This is the lift-off cover over the battery of a model speedboat, styled as a racer's cockpit with scoops and a fin. The datum is the middle of its aft edge on the deck's ledge; y forward, z up, in mm.
1. Outline 278 x 118, aft corners R4, elliptical nose 70 long, in a recess 0.5 larger all round. Its edge continues the deck's surface, whose lines are supplied.
2. The ledge is 6 wide and rises 4° forward. It carries a foam gasket 5 wide and 4 thick, 0.2 inside the outline, to be squeezed by about a third; it then pushes back with 35 N in all.
3. A separate tongue screws on from below at (±7.5, 264) and (0, 248), z 14.5, with 2.2 mm tapping screws.
4. Two knobs swing a nose inward over the aft corners, bearing at x ±56.5, y 2, z 19.6. They must click shut and stop.
5. 50 N down on the roof.
6. Nothing above z 80.
7. 60,000 a year.

The gasket decides the inside and the styling the outside. I mould the hatch in ABS, 1.8 mm thick, with canopy, scoops and fin blended into one skin. The fin is hollow, with 1.5 mm sides, so they don't sink; its raked back needs a slide. The core inside must draw straight down, so the back thickens upward from 1.6 to 4.8 mm and is likely to sink near the tip. Before the mould is made, the back should lean 1° forward, parallel to the core: it then stays 1.6 mm thick and needs no slide.

A skirt 1.2 mm wide runs round the underside, 1.8 mm inside the edge, and ends 2.6 mm above the ledge. That squeezes the foam by 1.4 mm, or 35 per cent. The long sides would bow under its push, so two frames 0.9 mm thick tie them across the canopy.

At each aft corner the knob's nose climbs a ramp, rides over a ridge 0.3 mm high, drops on a flat land and meets a stop. The gasket gives way for the ridge. Two sloped ribs at x ±44 slide down the ledge's inner edge and push the hatch forward into its recess. Three bosses take the tongue's screws. Whether the roof bears 50 N is to be tested.

CAD program (build123d, mm):

```python
"""Hatch, drawn in the boat's coordinates: the brief's datum lies at (0, 6, 100)."""

import functools
import math
from bisect import bisect
from build123d import *

WALL = 1.8  # thickness of the skin
LAND = 1.5  # upright edge of the deck
SHEER = [(-40, 91.5), (-23, 95.5), (-6, 100), (20, 107.5), (47, 113), (77, 116.5), (110, 118), (145, 117.8), (200, 116.2), (285, 114.2), (390, 113), (540, 111)]
DECK = [
    (-6, 17.5, 88, 0, 5.5, 0), (-5.6, 17, 88, 2.5, 5.5, 0.2), (-4.4, 15.5, 87.9, 6.8, 5.5, 2), (-2, 12, 87.8, 11.3, 5.5, 6.3),
    (2.5, 6.5, 87.6, 13.9, 5.5, 10), (11, 1.5, 87.2, 14, 5.5, 10.9), (26, 0, 86.4, 13.8, 5.5, 10.6), (50, 0, 85.2, 13.6, 5, 9.6),
    (85, 0, 83.3, 13.3, 4.2, 7.2), (130, 0, 81, 13, 3.6, 3.7), (185, 0, 78.3, 13, 3, 0.7), (240, 0, 75.6, 13.5, 2.7, 0),
    (290, 0, 71.5, 14.2, 2.5, 0), (345, 0, 63.3, 14.3, 2.4, 0), (395, 0, 51.6, 13.2, 2.3, 0), (440, 0, 37.3, 11.3, 2.3, 0),
    (472, 0, 25.3, 9.1, 2.3, 0), (493, -0.5, 16.6, 7, 2.3, 0), (505, -2, 11.2, 5, 2.3, 0), (511, -4, 8.1, 3, 2.3, 0),
    (513.3, -5.2, 6.7, 1.3, 2.3, 0), (514, -5.5, 6.2, 0, 2.3, 0)]
DECK_SECTION = [(0, 0.28), (0.1, 0.33), (0.2, 0.52), (0.29, 0.83), (0.38, 1), (0.46, 0.76), (0.54, 0.36), (0.62, 0.08), (0.7, 0), (0.79, 0), (0.86, 0), (0.92, 0), (0.965, 0), (0.99, 0), (1, 0)]
CANOPY = [
    (-2, 43, 100.6, 14, 2, 0), (20, 43, 104.6, 16, 2, 0.2), (45, 44, 109.5, 17.5, 2, 2), (75, 47, 114, 19.5, 2, 5.5),
    (105, 50, 118.5, 22.5, 1.9, 6), (135, 52, 121, 27.5, 1.9, 4), (165, 53, 121.5, 31, 2.1, 1.7), (195, 53, 121.5, 30.8, 2.3, 0),
    (220, 50, 121.5, 26.3, 2.5, 0), (240, 43, 121.5, 20.6, 2.7, 0), (255, 34, 121.5, 14.8, 2.8, 0), (265, 25, 121.5, 8.8, 2.8, 0),
    (270, 18, 121.5, 4.6, 2.8, 0)]
CANOPY_SECTION = [(0, 1), (0.06, 0.88), (0.14, 0.6), (0.26, 0.3), (0.4, 0.1), (0.55, 0), (0.7, 0), (0.83, 0), (0.93, 0), (1, 0)]
SCOOP = [
    (70, 13, 10, 113, 12), (100, 19, 14, 117, 18.3), (130, 23.5, 16, 120, 23.3), (155, 26, 16.5, 121.5, 25.8),
    (170, 26.5, 16.5, 122, 25.8), (174, 26.5, 16.2, 122, 23.3), (176, 26.5, 15.6, 122, 17.5), (178, 26.5, 14.8, 122, 9)]
FIN = [(113, 8.5, 90, 13), (119, 11.3, 89, 9.3), (124, 12.6, 87, 7.2), (131, 12.4, 80, 6.3), (138, 11.8, 62, 5.2), (145, 11.1, 43, 4), (152, 10.4, 30, 3.1), (158, 10, 22, 2.3), (161, 10.8, 18.3, 1.7), (162.3, 12.4, 15.8, 0.9)]
CANOPY_BLEND, SCOOP_BLEND, FIN_BLEND = 6, 5, 2
FIN_WALL, FIN_CORE = 1.5, 12.5  # the core's aft edge is drafted
HATCH_HALF, HATCH_AFT, HATCH_L, HATCH_NOSE, HATCH_R = 59, 6, 278, 70, 4
SEAT_Z, SEAT_TILT, SEAT_W = 100, 4, 5.5
SEAT = Pos(0, HATCH_AFT, SEAT_Z) * Rot(SEAT_TILT, 0, 0)
SKIRT_INSET, SKIRT_W = 1.8, 1.2  # presses on the gasket
GASKET_T = 4
GASKET_SQUEEZE = 1.4
HATCH_FRAMES, HATCH_RIB_T, HATCH_FRAME_LIFT = (150, 225), 0.9, 6  # tie the canopy's sides, which the gasket then lifts by 0.3 only
GUIDE_X, GUIDE_PLAY = 44, 0.2  # two ribs slide down the seat's aft edge and push the hatch forward into its well
GUIDE = [(-0.3, 18), (0, 0), (0.5, -4), (3.6, -8.5), (5.5, -8.5), (14, 18)]  # ahead of and above that edge
TONGUE_Y = HATCH_AFT + HATCH_L - 14
TONGUE_Z = 114.5
TONGUE_SCREWS = [(-7.5, 0), (7.5, 0), (0, -16)]
CATCH_X = 56.5
PAD_Z = 116.7
CATCH_GAP = 0.25
CATCH_Z = PAD_Z + CATCH_GAP
CATCH_D = 10.8
NOSE_Z = 2.65
NOSE_T = 2.6
KEEPER_Y, KEEPER_L, DETENT = 8.6, 2.8, 0.3  # the nose rides over a ridge, drops on its land and meets a stop
KEEPER = [(-7.5, -5), (-5, 2.1), (-2.75, 2.1), (-2.65, 0), (0.75, 0), (1.15, DETENT), (1.45, DETENT), (3, -1.2), (3, -5)]  # outboard of the catch, above the land
SMALL, LARGE = 2.2, 2.9  # tapping screws ST2.2 and ST2.9
PILOT = {SMALL: 1.75, LARGE: 2.3}
BOSS = {SMALL: 4.6, LARGE: 6}
DRAFT = 1
RIB_DRAFT = 0.7
FRAME_T = 1.1
SIDES = (-1, 1)
UP = (Align.CENTER, Align.CENTER, Align.MIN)
FLIP = Rot(180, 0, 0)


def slope(degrees):
    return math.tan(math.radians(degrees))


def read(table, at):
    """The row of a table of lines at any station, on smooth curves that never overshoot the rows."""
    k = min(max(bisect([row[0] for row in table], at) - 1, 0), len(table) - 2)
    rates = [[(v - u) / (b[0] - a[0]) for u, v in zip(a, b)] for a, b in zip(table, table[1:])]
    slopes = [rates[0], *([2 * p * q / (p + q) if p * q > 0 else 0 for p, q in zip(a, b)] for a, b in zip(rates, rates[1:])), rates[-1]]
    step = table[k + 1][0] - table[k][0]
    t = (at - table[k][0]) / step
    return [(1 + 2 * t) * (1 - t) ** 2 * a + t * (1 - t) ** 2 * step * p + t * t * (3 - 2 * t) * b + t * t * (t - 1) * step * q
            for a, b, p, q in zip(table[k], table[k + 1], slopes[k], slopes[k + 1])]


def spaced(first, last, count):
    return [first + (last - first) * k / (count - 1) for k in range(count)]


def both_sides(half):
    return [(-x, *rest) for x, *rest in half[::-1] if x] + list(half)


def sheer(y):
    return read(SHEER, y)[1]


def seat(y):
    return SEAT_Z + (y - HATCH_AFT) * slope(SEAT_TILT)


def pilot(screw, depth):
    """The drafted hole for a tapping screw, from z = 0 down."""
    taper = depth * slope(RIB_DRAFT) / 2
    return Solid.make_cone(PILOT[screw] / 2 - taper, PILOT[screw] / 2 + taper, depth, Plane.XY.offset(-depth))


def vault(net, depth):
    """The solid under a surface that passes through a net of points."""
    return Solid.extrude(Face.make_surface_from_array_of_points(net, tol=0.005, min_deg=3), (0, 0, -depth))


def sunk(net, wall):
    """A net of points moved inward, square to its surface."""
    def way(line, k):
        return (line[min(k + 1, len(line) - 1)] - line[k]).normalized() + (line[k] - line[max(k - 1, 0)]).normalized() if 0 < k < len(line) - 1 else line[min(k + 1, len(line) - 1)] - line[max(k - 1, 0)]
    return [[p - way(row, j).cross(way([r[j] for r in net], i)).normalized() * wall for j, p in enumerate(row)] for i, row in enumerate(net)]


@functools.cache
def deck_body(wall=0):
    net = []
    for y, sweep, half, rise, fullness, valley in DECK:
        inward = wall * math.copysign((sweep / DECK[0 if sweep > 0 else -1][1]) ** 2, sweep)
        row = []
        for u, dip in both_sides(DECK_SECTION):
            crown = (1 - abs(u) ** fullness) ** 0.62
            along = y - sweep * (1 - abs(u) ** 3.2)
            x = u * half - math.copysign(wall * abs(u) ** min(5, 0.3 + half / 8), u)
            row.append(Vector(x, along + inward, sheer(along) + LAND + rise * crown - valley * dip - wall * math.sqrt(crown) * min(rise / 8, 1) ** 0.7))
        net.append(row)
    return vault(net, 60 + 5 * wall)


@functools.cache
def canopy_body(wall=0):
    net = [[Vector(u * half, y, foot + rise * (1 - abs(u) ** fullness) + spine * share) for u, share in both_sides(CANOPY_SECTION)]
           for y, half, foot, rise, fullness, spine in CANOPY]
    return vault(sunk(net, wall), 45 + 2 * wall)


@functools.cache
def scoop_body(side, wall=0):
    turns = [math.radians(a) for a in range(-80, 81, 16)]
    net = [[Vector(side * x + (half - wall) * math.sin(a), y - wall * (k >= 4), foot + (rise - wall) * math.cos(a) ** 0.8) for a in turns]
           for k, (y, x, half, foot, rise) in enumerate(SCOOP)]
    return vault(net, 30 + 2 * wall)


@functools.cache
def fin_body(wall=0):
    """Teardrop sections, closer together toward the tip."""
    low, high = FIN[0][0], FIN[-1][0] - 2.4 * wall
    sections = []
    for rise in spaced(0, 1.45, 16):
        z, aft, fore, half = read(FIN, low + (high - low) * math.sin(rise) / math.sin(1.45))
        if wall:
            aft, fore, half = FIN_CORE + (z - low) * slope(DRAFT) + wall, fore - wall * (1.5 + (fore - aft) / 16), half - wall
        points = [Vector(half * math.sin(t) * (0.92 + 0.41 * math.cos(t)), (aft + fore) / 2 - (fore - aft) / 2 * math.cos(t), z) for t in spaced(0, 2 * math.pi, 17)[:-1]]
        sections.append(Wire([Edge.make_spline(points, periodic=True, parameters=list(range(17)))]))
    return Solid.make_loft(sections)


def hatch_outline(inset):
    half, shoulder = HATCH_HALF - inset, HATCH_L - HATCH_NOSE
    with BuildSketch() as outline:
        with BuildLine():
            FilletPolyline((-half, shoulder), (-half, inset), (half, inset), (half, shoulder), radius=max(HATCH_R - inset, 1))
            EllipticalCenterArc((0, shoulder), half, HATCH_NOSE - inset, start_angle=0, arc_size=180)
        make_face()
    return outline.sketch


def well(inset, lift, draft, height=50):
    """The hatch's outline drawn upward from the plane of its seat."""
    rims = [hatch_outline(inset - rise * slope(draft)).face().outer_wire().moved(Pos(0, 0, lift + rise) * SEAT) for rise in (0, height)]
    return Solid.make_loft(rims, ruled=True)


def hatch_ribs():
    """Two frames across the canopy and two guides under its aft lip."""
    with BuildPart() as frames:
        for y in HATCH_FRAMES:
            with BuildSketch(Plane((0, y, seat(y) + HATCH_FRAME_LIFT))):
                Rectangle(2 * HATCH_HALF, HATCH_RIB_T)
            extrude(amount=45, taper=-0.55)
        add(well(SKIRT_INSET + SKIRT_W / 2, 0, 0), mode=Mode.INTERSECT)
    edge = HATCH_AFT + SEAT_W
    with BuildPart() as guides:
        with BuildSketch(Plane.YZ):
            with Locations((edge + GUIDE_PLAY, seat(edge))):
                Polygon(*GUIDE, align=None)
        extrude(amount=HATCH_HALF, both=True)
        with BuildSketch(Plane.XZ):
            with Locations([(s * GUIDE_X, seat(edge) - 9) for s in SIDES]):
                Polygon(*both_sides([(FRAME_T / 2, 0), (FRAME_T / 2 + 30 * slope(0.55), 30)]), align=None)
        extrude(amount=-40, mode=Mode.INTERSECT)
    return [*frames.solids(), *guides.solids()]


def keeper(side):
    """What a catch's nose bears on: a ramp, a ridge, the land and a stop."""
    with BuildPart() as block:
        with BuildSketch(Plane.XZ):
            Polygon(*[(side * x, z) for x, z in KEEPER][::-side], align=None)
        extrude(amount=KEEPER_L, both=True)
        with BuildSketch(Plane.XY.offset(NOSE_T)):
            Rectangle(2 * CATCH_D, KEEPER_L)
        extrude(amount=-9, taper=-6, mode=Mode.INTERSECT)
    return block.part.moved(Pos(side * CATCH_X, KEEPER_Y, CATCH_Z + NOSE_Z))


outline = well(0, -10, 0, 90)
with BuildPart() as room:
    add(deck_body(WALL))
    add(canopy_body(WALL))
    add([scoop_body(side, WALL) for side in SIDES])
    add(fin_body(FIN_WALL))
    tip = GASKET_T - GASKET_SQUEEZE
    add(well(SKIRT_INSET, tip, RIB_DRAFT, 30) - well(SKIRT_INSET + SKIRT_W, tip - 1, -RIB_DRAFT, 32), mode=Mode.SUBTRACT)
    with Locations([(x, TONGUE_Y + y, TONGUE_Z) for x, y in TONGUE_SCREWS]):  # bosses for the tongue
        Cone(BOSS[SMALL] / 2, BOSS[SMALL] / 2 + 0.25, 24, align=UP, mode=Mode.SUBTRACT)
    add(hatch_ribs(), mode=Mode.SUBTRACT)
with BuildPart() as hatch:
    add(deck_body() & outline)
    for bodies, radius in (([canopy_body()], CANOPY_BLEND), ([scoop_body(side) for side in SIDES], SCOOP_BLEND), ([fin_body()], FIN_BLEND)):
        add([body & outline for body in bodies])
        fillet([foot for foot in hatch.edges(Select.NEW) if foot.length > HATCH_L / 3], radius)
    add([keeper(side) for side in SIDES])
    add(outline, mode=Mode.INTERSECT)
    add(room.part, mode=Mode.SUBTRACT)
    with Locations([Pos(x, TONGUE_Y + y, TONGUE_Z) * FLIP for x, y in TONGUE_SCREWS]):
        add(pilot(SMALL, 12), mode=Mode.SUBTRACT)

result = hatch.part
```
